One sheet of a servo rotor's core; 78 make a 39 mm stack, and 31,200 are needed a year.

What it meets, measured from the axis:
- A shaft seat 16.03 mm across, with a keyway 3 mm wide whose floor is at 6.8 mm. The sheets are bonded there and must all point the same way.
- Ten magnets, 36° apart, with flat undersides at 12.55 mm and 0.8 mm between neighbours' flanks. They are glued on and must not creep round under 1.92 N m.
- Each magnet sends about 0.33 mWb through the core to its neighbours.

Ten flats at 12.5 mm seat the magnets, with 0.05 mm left for glue. Between them stand ribs 0.5 mm high and 0.6 mm wide. They fit the 0.8 mm gaps with 0.1 mm on each side, place the magnets at even angles, and stop them sliding round if the glue weakens.

The bore is 16.13 mm, again 0.05 mm of glue all round. A tab 2.85 mm wide reaches in to 7.0 mm from the axis. It lines up every sheet in the keyway and stays 0.2 mm clear of the floor, so it can't push the core off centre. The bore is 0.1 mm wider than its seat and could leave the core 0.05 mm off the axis, so a fixture centres it while the glue cures.

Between bore and flats 4.4 mm of steel remain. Half a magnet's flux over 4.4 × 39 × 0.97 mm² is about 1 T, so there is no need for more.

Stamping suits the number. The strip is 0.5 mm electrical steel with bonding varnish, which makes the stack one solid piece.

The model, in CadQuery:

```python
"""Rotor lamination."""

import math
import cadquery as cq

POLES = 10
SHEET = 0.5
GLUE_LINE = 0.05  # stacks and magnets cure in fixtures that centre them
PUNCH_R = 0.25
CORE_SEAT_D = 16
PRESS = 0.03
CORE_KEY_B, CORE_KEY_FLOOR, TAB_PLAY = 3, 6.8, 0.15
MAGNET_SEAT = 12.5
MAGNET_GAP = 0.8
RIB_H = 0.5


def turned(point, angle):
    """A point of the cross section, turned about the shaft."""
    c, s = math.cos(math.radians(angle)), math.sin(math.radians(angle))
    return point[0] * c - point[1] * s, point[0] * s + point[1] * c


def pole_outline(gap, top, foot):
    """A pole of the rotor between two heights; its flanks lie gap from its neighbours'."""
    half_pitch = math.pi / POLES
    side = [(y * math.tan(half_pitch) - gap / 2 / math.cos(half_pitch), y) for y in (top, foot)]
    return side + [(-x, y) for x, y in reversed(side)]


def rotor_outline():
    seat = pole_outline(MAGNET_GAP - 4 * GLUE_LINE, MAGNET_SEAT + RIB_H, MAGNET_SEAT)
    return [turned(p, k * 360 / POLES) for k in range(POLES) for p in seat]


CORE_SEAT = CORE_SEAT_D + PRESS
ROTOR_BORE, TAB_W, TAB_TIP = CORE_SEAT + 2 * GLUE_LINE, CORE_KEY_B - TAB_PLAY, CORE_KEY_FLOOR + 0.2

tab = (
    cq.Workplane("XY")
    .center(0, TAB_TIP + TAB_W / 2)
    .rect(TAB_W, TAB_W)
    .extrude(SHEET)
    .edges("|Z")
    .fillet(PUNCH_R)
)

result = (
    cq.Workplane("XY")
    .polyline(rotor_outline())
    .close()
    .circle(ROTOR_BORE / 2)
    .extrude(SHEET)
    .union(tab)
)
```
